Three of these fix the stirring elements to a bioreactor's shaft, which makes 450 a year. The shaft is 11.95 mm in diameter, with a notch at each place: a flat 5 mm from the axis, 6 mm tall, its middle 4.5 mm above the middle of the stirring element. Two hubs carry a turbine disc 1.5 mm thick at mid-height, whose blades begin 15 mm from the axis and stand 30° either side of the notch; the third carries two upright paddles. One hub may have to pass the motor's full 0.9 N m at up to 1,000 rpm, and it must come off for cleaning, resist broth and stand steam at 121 °C.

A set screw in the shaft's notch carries the torque and holds the height to within 1 mm, and it comes out with a hexagon key. The hub is built round that screw.

The bore is reamed to 12 mm, which leaves 0.05 mm on the shaft. An outside diameter of 20 mm gives a 4 mm wall, or nearly six turns of M4 thread. A screw 5 mm long then ends flush with the outside and traps little broth. The blades begin 5 mm further out, so the key reaches the screw between two of them.

The hub is 16 mm high, for a steady seat on the shaft. Its screw hole sits 4.5 mm above the middle, which leaves 1.75 mm between hole and disc for the weld.

It is turned from 316L, which stands broth and steam and welds to thin stainless blades and discs.

CAD program (FreeCAD, mm):

```python
"""Hub."""

import FreeCAD as App
import Part
from FreeCAD import Vector

SHAFT_D = 12
HUB_D = 20
HUB_H = 16
HUB_SCREW_Z = 4.5

bottom = Vector(0, 0, -HUB_H / 2)
hub = Part.makeCylinder(HUB_D / 2, HUB_H, bottom)
rims = [e for e in hub.Edges if isinstance(e.Curve, Part.Circle)]
hub = hub.makeChamfer(0.5, rims)

shaft = Part.makeCylinder(SHAFT_D / 2, HUB_H, bottom)
screw = Part.makeCylinder(4 / 2, HUB_D, Vector(0, 0, HUB_SCREW_Z), Vector(-1, 0, 0))
hub = hub.cut(shaft).cut(screw)

result = hub
Part.show(result)
```
